This pipe links the valve manifold at the foot of a hydraulic cylinder with the port block at its head, and feeds the rod side.

1. The two port faces look at each other, 1,435 mm apart on one line. Each holds a cutting-ring union for 30 mm pipe, and the pipe's end seats 16 mm out from the face.
2. The line runs 100 mm from the cylinder's axis; the barrel is 130 mm across.
3. Two stays hold the pipe in 30.4 mm slots, 49 and 629 mm from its lower end.
4. Flow is 161 L/min in either direction. Working pressure is 105 bar; the pipe must hold 210 bar.
5. It moves with the cylinder, indoors.
6. 72 a year are needed.

The port faces leave 1,435 - 2 x 16 = 1,403 mm between the seats, so that is the sawn length. The run is straight and the unions grip plain tube, which means no bending, threading or welding.

The unions set the outside at 30 mm; the wall is mine to choose. With 3 mm the bore is 24 mm and oil runs at 2,690 cm³/s / 4.52 cm² = 5.9 m/s. At 210 bar the hoop stress at the bore is 21 x (15² + 12²) / (15² - 12²) = 96 MPa, little for S355. A thicker wall would only speed up the oil.

The steel is zinc plated against rust. Between pipe and barrel 20 mm stay free.

The model, in CadQuery:

```python
"""Feed pipe."""

import cadquery as cq

MANIFOLD = (80, 120, 380)
MANIFOLD_FROM = 175
PORT_BLOCK_FROM = 1990
FITTING_SEAT = 16  # face of a port to the end of its pipe
FEED_PIPE = ("tube", 30, 3)

FEED_L = PORT_BLOCK_FROM - MANIFOLD_FROM - MANIFOLD[2] - 2 * FITTING_SEAT

_, diameter, wall = FEED_PIPE

result = (
    cq.Workplane("XY")
    .workplane(offset=-FEED_L / 2)
    .circle(diameter / 2)
    .circle(diameter / 2 - wall)
    .extrude(FEED_L)
)
```
